Four M8 nylon screws in a clamp channel must press evenly on the back of an acrylic panel without marking it, and the part between them is wanted. From the channel's lower end the screws lie at 26, 134, 242 and 350 mm, 7 mm in from the panel's edge, and each pushes with 250 N through a tip 6.8 mm across. The channel leaves 14.6 mm behind the panel, 391 mm of height, and 4.5 mm beyond the panel's edge, where a shoulder stands 2 mm forward of the panel's back face. With the channel off the panel, the part must stay on the screws' tips; with it on, it must draw back at least 2 mm. Splashes are of salt buffer. Two per tank, 400 a year.

Pressed directly, the turning tips would scrape the panel at four spots. A straight acrylic bar, 390 x 19 x 10, milled from sheet, takes the tips instead, and neither corrodes nor conducts.

Ten millimetres of thickness leaves 4.6 mm for drawing back. The width is centred on the screws, so the outer edge stands 2.5 mm past the panel's edge and catches the channel's shoulder once the panel is gone.

Four blind seats, 8.5 in diameter and 8.5 deep, take the screws' tips. The bar can move only 2 mm forward before it meets the shoulder. Opening the screws draws their tips out of the seats too: two turns, 2.5 mm, leave 8.5 - 2.5 - 2 = 4 mm seated, which holds the bar, but past 6.5 mm it drops off. That is 6.5 / 1.25 = 5.2 turns, and the screws needn't come near it: two turns already let the bar draw back 2.5 mm, where 2 mm is needed. The 1.5 mm left under each tip passes most of the load straight on, at 250 / 36 = 6.9 MPa; the panel's stiffness has to even it out. The half millimetre of clearance lets the screws turn freely. The seats are symmetrical across the width, so one bar serves either side.

CAD program (FreeCAD, mm):

```python
"""Pressure bar. y runs up its length from the middle, and its face on the panel is at z = 0.

SIDE_SCREW_Z and CLAMP_Z, the heights of the lowest screw and of the channel's lower end, are taken from the bench.
"""

import FreeCAD as App
import Part
from FreeCAD import Vector

SIDE_SCREW_Z = 132
SIDE_SCREW_PITCH = 108
SIDE_ANGLES = [0, 180, 150, 180]  # of the screws' knobs when tight, from the bottom up; only their number counts here
CLAMP_L = 390
CLAMP_Z = 106
BAR_W, BAR_T, BAR_SEAT_D, BAR_SEAT = 19, 10, 8.5, 8.5
CLAMP_MID = CLAMP_Z + CLAMP_L / 2
SCREW_LEVELS = [SIDE_SCREW_Z - CLAMP_MID + i * SIDE_SCREW_PITCH for i in range(len(SIDE_ANGLES))]

bar = Part.makeBox(BAR_W, CLAMP_L, BAR_T, Vector(-BAR_W / 2, -CLAMP_L / 2, 0))
for y in SCREW_LEVELS:
    seat = Part.makeCylinder(BAR_SEAT_D / 2, BAR_SEAT, Vector(0, y, BAR_T), Vector(0, 0, -1))
    bar = bar.cut(seat)

result = bar
Part.show(result)
```
